Four pillars carry the deck of a small mobile robot above its chassis plate, and we need 400 of them a year. The two faces lie 101 mm apart, and each has a 5.5 mm hole on the pillar's axis, through which an M5 screw reaches up to 10 mm into the space between. The worst load comes from a 200 N palm on a stop button that stands 112 mm outside the pillars' line: it pushes one pillar with about 500 N and pulls another with about half as much. The robot works indoors.

The length is given, 101 mm, and the load is small, so this should be the simplest piece that holds two screws. I take 14 mm round bar in 6061-T6. It leaves 4.5 mm of metal round an M5 thread and a broad, square seat at each end.

At the threaded section 500 N gives 500 / 134 mm² = 3.7 MPa, so strength doesn't matter; the seat and the thread set the diameter.

The bar is sawn, and then each end is faced, drilled and tapped on the lathe. Both ends are alike, so the post can't be fitted the wrong way up. The threads are blind, with run-out beyond the 10 mm that the screw uses, so the screw clamps the plate before it meets the bottom. A 0.5 mm chamfer at each end takes off the burr that would tilt the post.

The model, in OpenSCAD:

```openscad
// Post.

$fn = 96;

DECK_Z = 272;
DECK_T = 3;
SKIRT_T = 2;
ARCH_Z = 160;
CHASSIS_Z = ARCH_Z + SKIRT_T;
CHASSIS_T = 6;
CHASSIS_TOP = CHASSIS_Z + CHASSIS_T;
POST_D = 14;
POST_L = DECK_Z - DECK_T - CHASSIS_TOP;
PITCH = [[2.5, 0.45], [3, 0.5], [4, 0.7], [5, 0.8], [6, 1]];

// Round bar from z = 0, with both ends chamfered.
module bar(d, l, edge) {
    r = d / 2;
    rotate_extrude()
        polygon([
            [0, 0], [r - edge, 0], [r, edge],
            [r, l - edge], [r - edge, l], [0, l]
        ]);
}

// Blind thread for a screw that goes in so far: run-out for the tap, and the drill's point.
// The mouth is at z = 0, and the hole goes down.
module tap(d, engaged) {
    pitch = lookup(d, PITCH);
    thread = engaged + 1.5 * pitch + 0.1;
    core = d - pitch;
    floor_z = thread + 1.5 * pitch + 0.1;
    rotate_extrude()
        polygon([
            [0, 0.5], [d / 2, 0.5], [d / 2, -thread], [core / 2, -thread],
            [core / 2, -floor_z], [0, -floor_z - core * 0.18]
        ]);
}

difference() {
    bar(POST_D, POST_L, 0.5);
    rotate([180, 0, 0]) tap(5, 10);
    translate([0, 0, POST_L]) tap(5, 10);
}
```
